- Joins a front castor to the end of a robot's suspension arm, which lies inboard of it.
- Datum: the castor's swivel axis, and the castor's top face.
- Castor: plate 77 mm long and 67 mm wide, four M8 screws from below on 61.5 x 51.5 mm. The wheel trails 24 mm in any direction.
- Arm: 27.5 mm wide, centred 28 mm inboard. It ends 44 mm behind the axis, and its top is level with the castor's top face. It has M8 threads 56 and 76 mm behind the axis.
- A rubber stop with an M6 stud stands on top, 28 mm inboard of the axis.
- Room: a plate 37 mm outboard, and a flange 49 mm ahead.
- Load: 490 N up from the wheel in full braking; count it double for floor sills.
- Left and right together, 200 a year.

The castor stands outboard of the arm as well as ahead of it. At worst its wheel trails straight away from the arm's front screw, and 980 N acts 87 mm from that screw: 85 N m. Square to that line the plate is 49 mm wide, 40 mm without the hole, and at 12 mm thick it sees 88 MPa, well under the steel's 235. At 6 mm it would see 350 MPa and bend. The 12 mm also give the castor's M8 screws one and a half diameters of thread.

S235 plate, laser cut, needs no bending because both neighbours offer level faces. It lies on the arm for 44 mm. From the arm's width it spreads on a slant to the castor's full plate, and ends 33.5 mm outboard and 40 mm ahead, inside the room given. With the wheel trailing outboard, prying about the arm's inboard edge loads the arm's two M8 screws with about 4.7 kN together, which even one carries easily.

The castor's holes and the M6 hole are tapped right through. The same piece, turned over, therefore fits the other side. Zinc plating protects it near wet floors.

The model, in build123d:

```python
"""Castor mount. Lies on the rocker's end and reaches forward and outboard, along x; the castor screws into it from below, the rebound stop from above."""

import math
from build123d import *

SIDES = (-1, 1)  # left, right
CLEAR = {2: 2.4, 3: 3.4, 4: 4.5, 5: 5.5, 6: 6.6, 8: 9}  # ISO 273 medium clearance holes
RAIL_X = 159
THICK_T = 12
CASTOR_X = {"Rear": 176, "Front": 187}
CASTOR_PLATE, CASTOR_HOLES = (77, 67, 2.5), (61.5, 51.5)
ARM_T = 27.5
MOUNT_SCREWS_U, MOUNT_TAIL_U = (-76, -56), -88  # from the castor's swivel


def heading(a, b):
    return Vector(b[0] - a[0], b[1] - a[1]).normalized()


def rounded(corners):
    """A closed wire in the XY plane through the corners (u, v, radius)."""
    arcs, edges = [], []
    for before, corner, after in zip([corners[-1], *corners], corners, [*corners[1:], corners[0]]):
        a, b, spot = heading(before, corner), heading(corner, after), Vector(*corner[:2])
        reach = corner[2] * math.tan(math.radians(a.get_angle(b)) / 2)
        arcs.append((spot - a * reach, a, spot + b * reach))
    for (start, way, end), following in zip(arcs, [*arcs[1:], arcs[0]]):
        if start != end:
            edges.append(Edge.make_tangent_arc(start, way, end))
        edges.append(Edge.make_line(end, following[0]))
    return Wire(edges)


def shape(corners, plane=Plane.XY):
    """The face inside the corners, looking along the plane's normal."""
    area = sum(a[0] * b[1] - a[1] * b[0] for a, b in zip(corners, [*corners[1:], corners[0]]))
    return plane * Face(rounded(corners if area > 0 else corners[::-1]))


def grid(across, along, at=(0, 0)):
    """The corners of a hole pattern; two holes if one pitch is 0."""
    return sorted({(at[0] + i * across / 2, at[1] + j * along / 2) for i in SIDES for j in SIDES})


MOUNT_ARM_X = RAIL_X - CASTOR_X["Front"]
MOUNT_SCREWS, MOUNT_BUFFER = [(MOUNT_ARM_X, u) for u in MOUNT_SCREWS_U], (MOUNT_ARM_X, 0)

inner, outer, half = MOUNT_ARM_X - ARM_T / 2, CASTOR_PLATE[1] / 2, (CASTOR_PLATE[0] + 3) / 2
with BuildPart() as mount:
    with BuildSketch():
        add(shape([(inner, MOUNT_TAIL_U, 5), (inner + ARM_T, MOUNT_TAIL_U, 5), (outer, -half, 5), (outer, half, 5), (inner, half, 5)]))
        for spots, hole in ((grid(*CASTOR_HOLES[::-1]), 8), (MOUNT_SCREWS, CLEAR[8]), ([MOUNT_BUFFER], 6)):
            with Locations(*spots):
                Circle(hole / 2, mode=Mode.SUBTRACT)
    extrude(amount=THICK_T)

result = mount.part
```
